On each side of a robot's turret a spring strut pulls on a fixed pin, and this part carries that pin. Measured from the pin's axis, it stands on a flat steel pad 22 mm below, with two M10 threads 30 mm ahead and 30 mm behind. The strut ends in a rod end with a 16 mm bore, held by an M16 screw and nut. Its ball is 21 mm wide, its neck 22 mm. The threads lie 22.5 mm outboard of the ball's centre, and the pad ends 33 mm outboard of it. The strut swings through about 145° and pulls up to 1,650 N, then nearly level. Indoor use; 600 a year, the same piece left and right.

Space decides this piece more than strength. Even if the whole pull bent it sideways, 1,650 N × 22.5 mm over a 38 × 20 mm stem gives 15 MPa. C45 is ample, and a piece milled from a block needs no tooling of its own.

- **Stem:** 20 mm thick with a 19 mm radius round the pin, standing on a foot 80 mm long and 10 mm thick. The foot reaches past both M10 screws.
- **Boss:** 26 mm across and 2 mm high, on the ball's side. The rod end's neck is wider than its ball, and the boss leaves it 1.5 mm of air as it swings.
- **Pin hole:** 16.2 mm, so that the M16 screw's shank bears in it with little play.
- **Symmetry:** front and back are alike, so the piece turned round fits the other side.

The model, in build123d:

```python
"""Strut bracket, lying on its side: the pin's axis is z, the pad is toward -y, and the strut's ball toward -z."""

import math
from build123d import *

CLEAR = {3: 3.4, 4: 4.5, 5: 5.5, 6: 6.6, 8: 9, 10: 11, 12: 13.5, 16: 17.5}
LEAD = 0.5  # lead-in chamfer of seats, spigots and shaft ends
DOWN = (Align.CENTER, Align.CENTER, Align.MAX)
STRUT_PIN = (12, 212)
CHEEK_TOP = 170
PAD_T = 20
BRACKET_FOOT, BRACKET_FOOT_T, BRACKET_R, BRACKET_W, BRACKET_SCREWS, BRACKET_BOSS, BRACKET_BOSS_H = 80, 10, 19, 20, 30, 26, 2
BOLT_FIT = 16.2  # holes that an M16 shank bears in


def from_above(z, spots=((0, 0),)):
    """Places for holes, or screws, that enter a face at height z from above."""
    return [Location((x, y, z)) for x, y in spots]


def facing(point, way):
    """The place of a hole, or screw, in a face that looks that way."""
    return Plane(origin=point, z_dir=way).location


def belt(*wheels):
    """The face inside a belt laid anticlockwise round wheels (x, y, radius); radius 0 is a sharp corner."""
    runs = []
    for (x0, y0, r0), (x1, y1, r1) in zip(wheels, wheels[1:] + wheels[:1]):
        way = math.atan2(y1 - y0, x1 - x0) + math.asin((r0 - r1) / math.hypot(x1 - x0, y1 - y0))
        out = Vector(math.sin(way), -math.cos(way))
        runs.append((Vector(x0, y0) + out * r0, Vector(x1, y1) + out * r1))
    edges = []
    for (start, end), (onward, _) in zip(runs, runs[1:] + runs[:1]):
        edges.append(Edge.make_line(start, end))
        if (onward - end).length > 1e-6:
            edges.append(Edge.make_tangent_arc(end, end - start, onward))
    return Face(Wire(edges))


def drilled(places, d, depth):
    with Locations(*places):
        Cylinder(d / 2, depth, align=DOWN, mode=Mode.SUBTRACT)


def seat(places, d, depth, lead=LEAD):
    """A reamed or bored hole with its lead-in."""
    drilled(places, d, depth)
    with Locations(*places):
        Cone(d / 2, d / 2 + lead, lead, align=DOWN, mode=Mode.SUBTRACT)


BRACKET_RISE = STRUT_PIN[1] - CHEEK_TOP - PAD_T


def bracket_outline():
    with BuildSketch() as outline:
        add(belt((0, 0, BRACKET_R), (-BRACKET_R, -BRACKET_RISE, 0), (BRACKET_R, -BRACKET_RISE, 0)))
        with Locations((0, -BRACKET_RISE)):
            Rectangle(BRACKET_FOOT, BRACKET_FOOT_T, align=(Align.CENTER, Align.MIN))
        fillet([v for v in outline.vertices() if abs(abs(v.X) - BRACKET_R) < 0.1 and v.Y < -1], 3)
    return outline.sketch


with BuildPart() as bracket:
    extrude(bracket_outline(), BRACKET_W / 2, both=True)
    with Locations((0, 0, -BRACKET_W / 2)):  # keeps the rod end's neck clear
        Cylinder(BRACKET_BOSS / 2, BRACKET_BOSS_H, align=DOWN)
    seat(from_above(BRACKET_W / 2), BOLT_FIT, BRACKET_W + BRACKET_BOSS_H)
    drilled([facing((x, -BRACKET_RISE, 0), (0, -1, 0)) for x in (-BRACKET_SCREWS, BRACKET_SCREWS)], CLEAR[10], BRACKET_FOOT_T)

result = bracket.part
```
